- Rising plate of a robot's lift: a screw pushes it from below, and a turntable stands on it. Datum: screw axis, plate underside, mm.
- Screw: flange 160 across, pilot 92, eight M8 on 140.
- Guide shafts: M8 at (±140, ±100).
- Turntable bearing: inner ring 220 to 280, twelve M8 on 248, entering 13 deep. Two 8 mm dowels on that circle at 45° and 225°, spacing not exact.
- Its toothed outer ring, 350 across, turns 5 above the plate.
- Turn gearmotor hangs at (−120, 160): pilot 50, four M5 on 70. Gear centres must be 200 apart.
- M12 × 1 sensor 157 out at 105°; M4 threads for a flag below, at (−90, −146) and (−90, −130), and for a gear guard on top, 42 from the gearmotor's axis at 25° and 205°.
- Everything must pass a 528 opening.
- Load: 6.2 kN, plus 700 N m tilting in a stop.
- 400 a year.

The plate carries load outward from a 160 mm flange to a ring on 248 mm. I choose 15 mm of 6061-T6. At the flange's edge 6.2 kN makes 12.3 N/mm, and 44 mm of arm gives 540 N mm per mm, or about 15 MPa. The tilting moment adds to that, with plenty left. The thickness also holds the ring's 13 mm of thread.

The outline is 332 mm square with a lobe for the gearmotor. Its farthest corner is 254 mm out, so it passes the opening.

The toothed ring sweeps over the guide screws with only 5 mm of room, so their M8 heads sink 8 mm, flush with the top. Those over the lift screw get the same counterbore. The gearmotor's screws sink 7 mm.

Gear centres depend on the dowels. One stands in a close hole, the other in a slot that points to the axis, which takes up the error in their spacing. Pilots, dowel holes and threads are milled and drilled from one datum, then the plate is anodised.

The model, in CadQuery:

```python
"""Lift plate."""

import math
import cadquery as cq

RIB_X = 140
DOWEL_PLAY = 0.07
DOWEL_SLOT = 10
SCREW_PCD = 140
SCREW_PILOT = 92
MOTOR_PLATE_T = 8
REDUCER_PILOT = 50
REDUCER_PCD = 70
GUIDE_Y = 100
LIFT_T = 15
LIFT_W = 332
LIFT_SUNK = 8
SENSOR_X = -108
FLAG_Y = -138
TURN_AT = (-120, 160)  # 200 from the axis
INNER_PCD = 248
ZERO_R, ZERO_ANGLE, RING_DOWEL, RING_DOWEL_ANGLE = 157, 105, (8, 16), 45
GUARD_SCREW_R = 42
CLEAR = {3: 3.4, 4: 4.5, 5: 5.5, 6: 6.6, 8: 9}
COUNTERBORE = 15
SMALL_COUNTERBORE = 10
LEAD_IN = 0.5


def polar(r, angle):
    return r * math.cos(math.radians(angle)), r * math.sin(math.radians(angle))


def circle_of(d, count, start=0, about=(0, 0)):
    return [(about[0] + x, about[1] + y) for x, y in (polar(d / 2, start + k * 360 / count) for k in range(count))]


def corners(length, width, about=(0, 0)):
    return [(about[0] + i * length / 2, about[1] + j * width / 2) for i in (-1, 1) for j in (-1, 1)]


GUIDES = corners(2 * RIB_X, 2 * GUIDE_Y)
SPINDLE_SCREWS = circle_of(SCREW_PCD, 8, 22.5)
TURN_REDUCER_SCREWS = circle_of(REDUCER_PCD, 4, 45, TURN_AT)
INNER_SCREWS = circle_of(INNER_PCD, 12)
ZERO_AT = polar(ZERO_R, ZERO_ANGLE)
RING_DOWELS = circle_of(INNER_PCD, 2, RING_DOWEL_ANGLE)
GUARD_SCREWS = [(TURN_AT[0] + x, TURN_AT[1] + y) for x, y in (polar(GUARD_SCREW_R, angle) for angle in (25, 205))]
FLAG_SCREWS = [(SENSOR_X + 18, FLAG_Y - 8), (SENSOR_X + 18, FLAG_Y + 8)]


def lift_plate_blank():
    ear = cq.Workplane(origin=(-LIFT_W / 2, TURN_AT[1], 0)).box(94, 80, LIFT_T, centered=(False, True, False))
    return (
        cq.Workplane()
        .box(LIFT_W, LIFT_W, LIFT_T, centered=(True, True, False))
        .union(ear)
        .edges("|Z")
        .filter(lambda e: e.Center().x > 0 or e.Center().y < 0)
        .fillet(45)
        .edges("|Z")
        .filter(lambda e: e.Center().x < 0 < e.Center().y)
        .fillet(14)
    )


plate = (
    lift_plate_blank()
    .faces(">Z")
    .workplane(origin=(0, 0, 0))
    .hole(SCREW_PILOT)
    .pushPoints([TURN_AT])
    .hole(REDUCER_PILOT)
    .faces("<Z")
    .edges()
    .filter(lambda e: e.IsClosed())  # the two pilots
    .chamfer(LEAD_IN)
)

plate = (
    plate.faces(">Z")
    .workplane(origin=(0, 0, 0))
    .pushPoints(SPINDLE_SCREWS + GUIDES)
    .cboreHole(CLEAR[8], COUNTERBORE, LIFT_SUNK)
    .pushPoints(TURN_REDUCER_SCREWS)
    .cboreHole(CLEAR[5], SMALL_COUNTERBORE, LIFT_T - MOTOR_PLATE_T)
    .pushPoints(INNER_SCREWS)
    .hole(8)
    .pushPoints(RING_DOWELS[:1])
    .hole(RING_DOWEL[0] + DOWEL_PLAY)  # the dowels set the turn gears' centre distance
    .pushPoints(RING_DOWELS[1:])  # the second one stands in a slot, which takes up the error in their spacing
    .slot2D(DOWEL_SLOT, RING_DOWEL[0] + DOWEL_PLAY, RING_DOWEL_ANGLE)
    .cutThruAll()
    .pushPoints(FLAG_SCREWS + GUARD_SCREWS)
    .hole(4)
    .pushPoints([ZERO_AT])
    .hole(12)
)

result = plate
```
